A syrup pump is clamped to its bottle by this part, which staff tighten by hand while the pump itself stays still. The bottle's thread is 27.1 to 27.6 mm outside, at most 25.2 mm at the root, with 4.23 mm pitch, on a finish 17.9 mm high. Taking the top of the pump's flange as datum: the flange is 25 mm across and 1.5 mm thick, with a 1.5 mm soft gasket under it. Above it rises a 21.8 mm neck with a 22.6 mm bead, over which the part must drop in assembly, and a 27 mm collar sits 1.8 mm up. The maker's moulds have side slides but can't unscrew a core. We need 1,000,000 a year.

The thread decides how this is made. Its grooves are up to 1.25 mm deep in a 25.3 mm bore, so stripping it off a core would stretch the cap by about 10%, and the moulds can't unscrew. I mould the cap in PP with a plain bore and chase the thread afterwards: 27.8 mm across the grooves, 4.23 mm pitch, about two turns. That clears the largest bottle thread.

The top wall is 1.3 mm thick and turns freely under the collar, with 0.5 mm to spare. Its 22.8 mm hole passes the neck's bead and still bears 1.1 mm a side on the flange. The 25.3 mm bore drops over the flange.

At 18.5 mm high, the skirt stops about 3 mm short of the foot of the bottle's finish. Twenty-four low ribs on a skirt that narrows towards the top give the fingers grip.

CAD program (FreeCAD, mm):

```python
"""Cap. Turns freely between flange and collar; right-hand thread.
Heights are from the cap's rim, upward; the top of the pump's flange is at 17.2."""

import FreeCAD as App
import Part
from FreeCAD import Vector
from math import radians, sqrt, tan

LONG_DRAFT = 0.6
CAP_D, CAP_H, CAP_WAIST, CAP_WAIST_Z, CAP_TOP_D = 32, 18.5, 31.5, 10, 29.2
CAP_RIBS, RIB_R, RIB_CREST_D, RIB_Z, RIB_L, RIB_LEAN = 24, 0.9, 32, 8.5, 10, 1.7
CAP_T, CAP_HOLE = 1.3, 22.8
THREAD_T, THREAD_E, PITCH = 27.8, 25.4, 4.23  # 28/410 closure (SPI)
GROOVE_W, THREAD_FLANK = 1.8, 30  # SPI style L: the groove's width at its root
THREAD_Z, THREAD_END = 4, 13.6  # chased in a plain bore, as this shop's moulds can't unscrew a core

ORIGIN, Y_AXIS, Z_AXIS = Vector(0, 0, 0), Vector(0, 1, 0), Vector(0, 0, 1)


def turned(outline):
    """A round piece from half its section, drawn in the XZ plane."""
    return Part.Face(outline).revolve(ORIGIN, Z_AXIS, 360)


def taper(length, angle=LONG_DRAFT):
    """What a draft adds to a diameter over that length."""
    return 2 * length * tan(radians(angle))


def trapezoid(crest_d, root_d, crest, flank):
    """Section of a thread: so wide at its crest, with flanks at that angle."""
    half = crest / 2 + abs(root_d - crest_d) / 2 * tan(radians(flank))
    return Part.makePolygon([Vector(x, 0, z) for x, z in (
        (crest_d / 2, -crest / 2), (root_d / 2, -half), (root_d / 2, half), (crest_d / 2, crest / 2),
        (crest_d / 2, -crest / 2),
    )])


def cap_outline(radius):
    """Half the cap's outer section: an arc runs on from the skirt, rounded at the top."""
    foot = Vector(CAP_D / 2, 0, 0)
    waist = Vector(CAP_WAIST / 2, 0, CAP_WAIST_Z)
    top = Vector(CAP_TOP_D / 2, 0, CAP_H)

    # the arc is tangent to the skirt at the waist and aims at the top corner
    inward = (waist - foot).cross(Y_AXIS).normalize()
    chord = top - waist
    arc_r = chord.dot(chord) / (2 * inward.dot(chord))
    centre = waist + inward * arc_r

    # the rounding touches that arc from within, and the top
    round_z = CAP_H - radius
    round_x = centre.x + sqrt((arc_r - radius) ** 2 - (round_z - centre.z) ** 2)
    round_centre = Vector(round_x, 0, round_z)
    outward = (round_centre - centre).normalize()
    round_start = round_centre + outward * radius
    round_mid = round_centre + (outward + Z_AXIS).normalize() * radius
    round_end = Vector(round_x, 0, CAP_H)
    arc_mid = centre + (outward - inward).normalize() * arc_r

    return Part.Wire([
        Part.LineSegment(foot, waist).toShape(),
        Part.Arc(waist, arc_mid, round_start).toShape(),
        Part.Arc(round_start, round_mid, round_end).toShape(),
        *Part.makePolygon([round_end, Vector(0, 0, CAP_H), ORIGIN, foot]).Edges,
    ])


def cap_blank():
    """The cap without its thread."""
    ceiling, bore = CAP_H - CAP_T, THREAD_E - 0.1

    # the first rib stands at -X, where its seam is buried in the wall
    rib = Part.makeCylinder(RIB_R, RIB_L, Vector(0, 0, -RIB_L / 2))
    rib = rib.makeFillet(RIB_R - 0.1, [e for e in rib.Edges if isinstance(e.Curve, Part.Circle)])
    rib.rotate(ORIGIN, Y_AXIS, RIB_LEAN)
    rib.translate(Vector(RIB_R - RIB_CREST_D / 2, 0, RIB_Z))
    ribs = [rib.rotated(ORIGIN, Z_AXIS, i * 360 / CAP_RIBS) for i in range(CAP_RIBS)]

    inside = turned(Part.makePolygon([Vector(d / 2, 0, z) for d, z in (
        (0, 0), (THREAD_T + 1.2, 0), (THREAD_T + 0.4, 1), (THREAD_T + 0.3, THREAD_Z),
        (bore + taper(ceiling - THREAD_Z), THREAD_Z + 0.8), (bore, ceiling),
        (CAP_HOLE + 0.1, ceiling), (CAP_HOLE, CAP_H), (0, CAP_H), (0, 0),
    )]))
    inside = inside.makeFillet(0.1, [
        e for e in inside.Edges
        if isinstance(e.Curve, Part.Circle) and abs(e.Curve.Radius - bore / 2) < 1e-6
    ])
    # the bore's seam goes to -X, away from the end of the thread
    inside.rotate(ORIGIN, Z_AXIS, 180)
    return turned(cap_outline(1)).fuse(ribs).cut(inside)


turns = 3
helix = Part.Wire(Part.makeLongHelix(PITCH, turns * PITCH, THREAD_T / 2, 0).Edges)
thread = helix.makePipeShell(
    [trapezoid(THREAD_T, THREAD_E - 0.4, GROOVE_W, THREAD_FLANK)], True, True
)
thread.translate(Vector(0, 0, THREAD_END - turns * PITCH))

result = cap_blank().cut(thread)
Part.show(result)
```
